This lid covers the filling necks of a floor-cleaning robot and swings up sideways through 90°. It also carries a navigation scanner's plate. Datum: x from the centreline, y back from the front, z from the floor.

Fixed covers meet it at y 309 and y 712, with 1.2 mm seams. Their outside runs up at x ±270 to z 797, slopes to x ±228 at z 848, then lies flat. A raised neck continues from the cover in front along the middle, 54 mm wide at y 309 and 112 mm at y 712. The side panels end at z 785; leave room for fingers.

The scanner's plate rests at z 886 on M4 screws at (0, 335), (0, 450) and (±28, 685). Its cable needs a 22 mm grommet hole at (0, 600). Two 50 mm wide hinge bows cross below, at y 390 and 630, shaped to suit your underside. Tank caps reach z 828.

Someone will lean on the open lid with 100 N. 200 a year.

The lid has to continue its neighbours' outside, so it is a shallow shell with a ridge. I vacuum-form it from 4 mm ABS sheet, which thins to about 3 mm as it stretches from 540 mm of width to an outline of about 672 mm. I trim it to 0.6 mm short of each seam line. The lower edge stops at z 790.6, which leaves a gap of only 6 mm over the panels. That is too little for a finger, which needs about 20 mm. The edge opposite the hinges, at +x, therefore has a notch from y 460 to y 560, trimmed up to z 805, which opens the gap to 20 mm. It lies between the two hinge bows, and its upper corners have a radius of 6 mm, so that the sheet doesn't crack from them.

The ridge stands 38 mm high to meet the scanner's plate at z 886. Its walls lean in 3 mm over that height, about 4.5° of draft. The short side edges lean about 4° too, so the whole shell leaves the tool in one upward pull.

A 3 mm wall alone would bend under a 100 N lean. The underside is therefore kept plain beside the ridge where the two hinge bows cross, so that they can be bonded on both sides of it and carry that load. The underside lies at z 845, 17 mm over the tank caps. Four 4.5 mm holes and the 22 mm cable hole are drilled last.

CAD program (CadQuery, mm):

```python
"""Lid."""

import math
import cadquery as cq

WALL, EDGE, SEAM = 3, 6, 1.2  # formed wall, radius of its creases, gap between covers
HALF = 270
LID_EDGE = 790
SHOULDER = 797
TOP = 848
ROOF = 228
SEAM_LID = 309
SEAM_REAR = 712
NECK_FRONT, NECK_REAR, NECK_TOP = (22, 236), (56, SEAM_REAR), 886
VISOR_TOP = 914
FINGER_NOTCH = [(460, 780), (560, 780), (560, 805), (460, 805)]  # in the side view; it starts below the lid's edge

VISOR_HOLE = (0, 600)
NECK_SCREWS = [(0, 335), (0, 450), (-28, 685), (28, 685)]


def neck(inset):
    """The raised middle: two leaning sides that spread towards the rear, under a flat top."""
    dx, dy = NECK_REAR[0] - NECK_FRONT[0], NECK_REAR[1] - NECK_FRONT[1]
    lean = 3 / (NECK_TOP - TOP)
    side = (
        cq.Workplane(cq.Plane(origin=(*NECK_REAR, 0), xDir=(dy, -dx, 0), normal=(-dx, -dy, 0)))
        .polyline([
            (-150, SHOULDER),
            (lean * (TOP - SHOULDER), SHOULDER),
            (-3, NECK_TOP),
            (-150, NECK_TOP),
        ])
        .close()
        .offset2D(-EDGE)
        .offset2D(EDGE - inset)
        .extrude(math.hypot(dx, dy))
    )
    return side.intersect(side.mirror("YZ"))


def lid_skin(inset):
    """The solid inside the lid's facets, each moved in by inset, with rounded creases."""
    lean = 0.5 / (SHOULDER - LID_EDGE)
    slope = (HALF - ROOF) / (TOP - SHOULDER)
    crease = SHOULDER + 0.5 / (slope - lean)  # where the side meets the shoulder
    low = LID_EDGE - 40
    right = [
        (HALF - lean * (low - LID_EDGE), low),
        (HALF - lean * (crease - LID_EDGE), crease),
        (ROOF, TOP),
    ]
    return (
        cq.Workplane("XZ", origin=(0, SEAM_REAR, 0))
        .polyline(right + [(-x, z) for x, z in reversed(right)])
        .close()
        .offset2D(-EDGE)
        .offset2D(EDGE - inset)
        .extrude(SEAM_REAR - SEAM_LID)
        .union(neck(inset))
    )


# The wall of the skin inside its outline in the side view, less half a seam all round
cover = (
    cq.Workplane(origin=(0, SEAM_LID + SEAM / 2, LID_EDGE + SEAM / 2))
    .box(
        2 * (HALF + 10),
        SEAM_REAR - SEAM_LID - SEAM,
        VISOR_TOP - LID_EDGE - SEAM,
        centered=(True, False, False),
    )
    .intersect(lid_skin(0))
    .cut(lid_skin(WALL))
)

notch = (
    cq.Workplane("YZ", origin=(ROOF, 0, 0))
    .polyline(FINGER_NOTCH)
    .close()
    .extrude(HALF + 10 - ROOF)
    .edges("|X")
    .fillet(EDGE)
)

result = (
    cover.cut(notch)  # only opposite the hinges
    .copyWorkplane(cq.Workplane("XY", origin=(0, 0, NECK_TOP + 2)))
    .pushPoints(NECK_SCREWS)
    .hole(4.5, 8)
    .pushPoints([VISOR_HOLE])
    .hole(22, 8)
)
```
